A robot's counterbalance cylinder, honed to 60 mm, has oil at up to 300 bar on the rod's side of this piston and air on the other, and pulls with 54 kN. The steel rod ends in a 36 mm shoulder, a neck of 21 mm, 4 mm long, and then 29 mm of M24 × 2 thread; an O-ring of 20.5 × 2.5 mm lies round the neck, and the moving seal is a bought U-ring of 50 × 60 × 7.3 mm. Spherical bearings at both ends of the cylinder keep side loads small, the cylinder's bottom comes within 46 mm of the shoulder, and the plant needs 1,500 a year.

Phosphor bronze runs on honed steel without scoring it, so the piston can guide itself and needs no separate guide rings. All its shapes are round, which makes it a turned part.

Two lands of 59.9 mm leave 0.1 mm of play in the bore. Between them is the U-ring's groove, 8 mm wide and 50 mm at its floor. The land on the air side is 19 mm long and the one on the oil side 8 mm.

The oil pushes the piston off the rod's shoulder and gets between the two as far as the O-ring, so the thread holds more than the rod's 54 kN: 30 × π/4 × (60² − 24²) = 71,000 N. M24 × 2 engages over the rod's full 29 mm. With only half of the thread's cylinder counted as metal, the shear in the bronze is 71,000 / (π × 24 × 29 / 2) = 65 MPa.

A recess of 25 mm, 4 mm deep, in the end against the shoulder houses the O-ring and shuts the leak path along the thread. Overall length is 35 mm, which leaves 11 mm to the cylinder's bottom.

The part in build123d (millimetres):

```python
"""Piston, along z: the rod's shoulder is at z = 130, with the oil beyond it, and the end toward the cylinder's bottom is at z = 95."""

import math
from collections import namedtuple
from build123d import *

Turned = namedtuple("Turned", "start outside inside tapers", defaults=((), ()))


def polar(radius, angle, centre=(0, 0)):
    return (centre[0] + radius * math.cos(math.radians(angle)), centre[1] + radius * math.sin(math.radians(angle)))


LEAD = 0.5
PISTON = Turned(95, ((59.9, 114), (50, 122), (59.9, 130)), ((24, 126), (25, 130)))  # its bronze lands guide it in the honed barrel


def point(axis, level, at=(0, 0)):
    xyz = list(at[:2])
    xyz.insert("XYZ".index(axis), level)
    return Vector(*xyz)


def spot(way, level, at=(0, 0)):
    """The plane at a level, whose normal points that way."""
    return Plane(point(way[1], level, at), x_dir=(0, 1, 0) if way[1] == "X" else (1, 0, 0), z_dir=point(way[1], int(way[0] + "1")))


def around(circles):
    """A sketch that runs anticlockwise round circles (u, v, radius) on their common tangents; a negative radius is a hollow."""
    runs = []
    for (u0, v0, r0), (u1, v1, r1) in zip(circles, [*circles[1:], circles[0]]):
        out = math.degrees(math.atan2(v1 - v0, u1 - u0) - math.acos((r0 - r1) / math.hypot(u1 - u0, v1 - v0)))
        runs.append((polar(r0, out, (u0, v0)), polar(r1, out, (u1, v1)), polar(1, out + 90)))
    with BuildSketch() as sketch:
        with BuildLine():
            for (start, end, way), (onward, _, _) in zip(runs, [*runs[1:], runs[0]]):
                Line(start, end)
                if math.dist(end, onward) > 1e-6:
                    TangentArc(end, onward, tangent=way)
        make_face()
    return sketch.sketch


def outline(corners):
    """A sketch through corners (u, v), or (u, v, radius) where they are rounded."""
    if sum(a[0] * b[1] - a[1] * b[0] for a, b in zip(corners, [*corners[1:], corners[0]])) < 0:
        corners = corners[::-1]
    circles = []
    for before, (u, v, *radius), after in zip([corners[-1], *corners], corners, [*corners[1:], corners[0]]):
        into = math.atan2(v - before[1], u - before[0])
        turn = math.remainder(math.atan2(after[1] - v, after[0] - u) - into, math.tau)
        r = math.copysign(sum(radius), turn)
        if abs(turn) > 1e-9:
            circles.append((*polar(r / math.cos(turn / 2), math.degrees(into + turn / 2) + 90, (u, v)), r))
    return around(circles)


def spun(axis, profile, at=(0, 0)):
    """A profile of corners (radius, level) revolved about an axis."""
    with BuildPart() as part:
        revolve(Plane.XZ * outline(profile), Axis.Z)
    return spot("+" + axis, 0, at) * part.part


def stepped(start, steps, side, chamfer=LEAD):
    """The corners (radius, z) along the outside (side 1) or the inside (-1) of a turned piece, with its edges chamfered."""
    corners, radii = [], [-side * math.inf, *(d / 2 for d, _ in steps), -side * math.inf]
    for k, (d, end) in enumerate(steps):
        r = d / 2
        first, last = (chamfer * (r > 6 and side * (r - other) > 1.5 * chamfer) for other in (radii[k], radii[k + 2]))
        corners += [(r - side * first, start), (r, start + first)][not first:] + [(r, end - last), (r - side * last, end)][not last:]
        start = end
    return corners


def turned(shape):
    inside = shape.inside or ((0, shape.outside[-1][1]),)
    return spun("Z", stepped(shape.start, shape.outside, 1) + stepped(shape.start, inside, -1)[::-1])


with BuildPart() as part:
    add(turned(PISTON))

result = part.part
```
